In a robot's wrist this shaft takes the drive from a mitre gear to the wave generator of a 50:1 reducer. It runs at up to 5,500 rpm and carries 0.36 N m at peak.

Distances are along the shaft from the point where the gear axes cross.
- Mitre gear: bore 6, hub end at 16, 2 mm cross pin at 13. It pushes toward the first bearing.
- Ball bearing 8 × 22 × 7, from 18 to 25. It locates the shaft.
- Spacer ring, bore 8, from 25 to 28.
- Wave generator: bore 6, hub from 28 to 38, with a 2 mm keyway. It must not move along the shaft.
- Ball bearing 4 × 9 × 4, from 54 to 58, free to slide in its outer seat.

All of it runs in grease. 1,200 a year.

The torque is small. Taking the keyed section as a 4.8 mm round, stress is 16 × 360 / (π × 4.8³) = 17 MPa. The bores of the neighbours set the diameters, and plain C45 is enough.

It is turned in one piece, 51 mm long. A collar of 11 mm from 16 to 18 passes the gear's thrust to the first bearing. Bearing, spacer and wave generator then stack up to a circlip groove at 38. The 8 mm journal ends at 27.8, 0.2 short of the hub, so the hub rests on the spacer and not on the shaft's shoulder.

The keyway is closed at both ends, 8 mm long and 1.2 deep. The gear end is cross drilled for its pin.

Beyond the circlip the shaft steps down to 5.2 mm, then to the nose journal. Both bearing seats are ground 0.005 mm over size, for a light press fit that turning would not hold. A grinding wheel cannot reach into a square corner: the radius that it leaves, some 0.2 mm, can hold the rings off their shoulders, and the nose bearing's ring clears only 0.1. So each seat starts with a relief groove 0.5 mm wide and 0.1 deep, at 18 and at 54, in which the wheel runs out.

The part in CadQuery (millimetres):

```python
"""Cam shaft."""

import cadquery as cq

JOURNAL_GRIP = 0.005
KEYS = {14: (5, 16, 3, 2.3), 11: (4, 10, 2.5, 1.8), 8: (2, 8, 1.2, 1), 6: (2, 8, 1.2, 1)}  # DIN 6885 A, by shaft: width, length, depth in shaft and in hub
SHAFT_BEARING = (8, 22, 7)
NOSE_BEARING = (4, 9, 4)
MITRE_BACK = 16
MITRE_PIN, MITRE_PIN_AT = 2, 13
SHAFT_END = 6
SHAFT_COLLAR = 18
SPLINE_SEAT = 38
CUP_DEPTH = 18.5
CUP_BOSS = 3
CAM_HUB, SPIGOT_END = SPLINE_SEAT - 10, SPLINE_SEAT + CUP_DEPTH - CUP_BOSS + 0.5
CIRCLIP_GROOVE = (5.7, SPLINE_SEAT, SPLINE_SEAT + 0.8)  # DIN 471 for 6 mm: root, from, to
RELIEF = (0.5, 0.1)  # width and depth of the groove at a ground seat's shoulder, where the wheel runs out


def key_middle(shaft, hub_top):
    return hub_top - 1 - KEYS[shaft][1] / 2


def key_seat(shaft, hub_top):
    """The closed keyway in a shaft, on its +y side."""
    width, length, deep, _ = KEYS[shaft]
    return (
        cq.Workplane("XZ", origin=(0, shaft / 2 - deep, key_middle(shaft, hub_top)))
        .slot2D(length, width, 90)
        .extrude(-shaft / 2)
    )


def cam_journals():
    """Diameter and ends of the two ground bearing seats."""
    nose, _, width = NOSE_BEARING
    return [(SHAFT_BEARING[0] + JOURNAL_GRIP, SHAFT_COLLAR, CAM_HUB - 0.2), (nose + JOURNAL_GRIP, SPIGOT_END, SPIGOT_END + width)]


def cam_shaft(edge=0.3):
    """It runs in the housing behind its gear, and with its nose in the tool flange, so the wave generator lies between the bearings."""
    root, z0, z1 = CIRCLIP_GROOVE
    wide, deep = RELIEF
    (journal, j0, j1), (nose, n0, n1) = cam_journals()
    collar, neck = 11, NOSE_BEARING[0] + 1.2

    # (diameter, z) corners, upward
    corners = [
        (0, 7),
        (SHAFT_END - 2 * edge, 7),
        (SHAFT_END, 7 + edge),
        (SHAFT_END, MITRE_BACK),
        (collar - 2 * edge, MITRE_BACK),
        (collar, MITRE_BACK + edge),
        (collar, SHAFT_COLLAR - edge),
        (collar - 2 * edge, SHAFT_COLLAR),
        (journal - 2 * deep, j0),
        (journal - 2 * deep, j0 + wide),
        (journal, j0 + wide),
        (journal, j1 - edge),
        (journal - 2 * edge, j1),
        (SHAFT_END, j1),
        (SHAFT_END, z0),
        (root, z0),
        (root, z1),
        (SHAFT_END, z1),
        (SHAFT_END, SPLINE_SEAT + 4),
        (neck, SPLINE_SEAT + 4),
        (neck, n0),
        (nose - 2 * deep, n0),
        (nose - 2 * deep, n0 + wide),
        (nose, n0 + wide),
        (nose, n1 - edge),
        (nose - 2 * edge, n1),
        (0, n1),
    ]
    pin_hole = (
        cq.Workplane("XZ", origin=(0, 0, MITRE_PIN_AT))
        .circle(MITRE_PIN / 2)
        .extrude(SHAFT_END, both=True)
    )
    return (
        cq.Workplane("XZ")
        .polyline([(d / 2, z) for d, z in corners])
        .close()
        .revolve(360, (0, 0), (0, 1))
        .cut(key_seat(SHAFT_END, SPLINE_SEAT))
        .cut(pin_hole)
    )


result = cam_shaft()
```
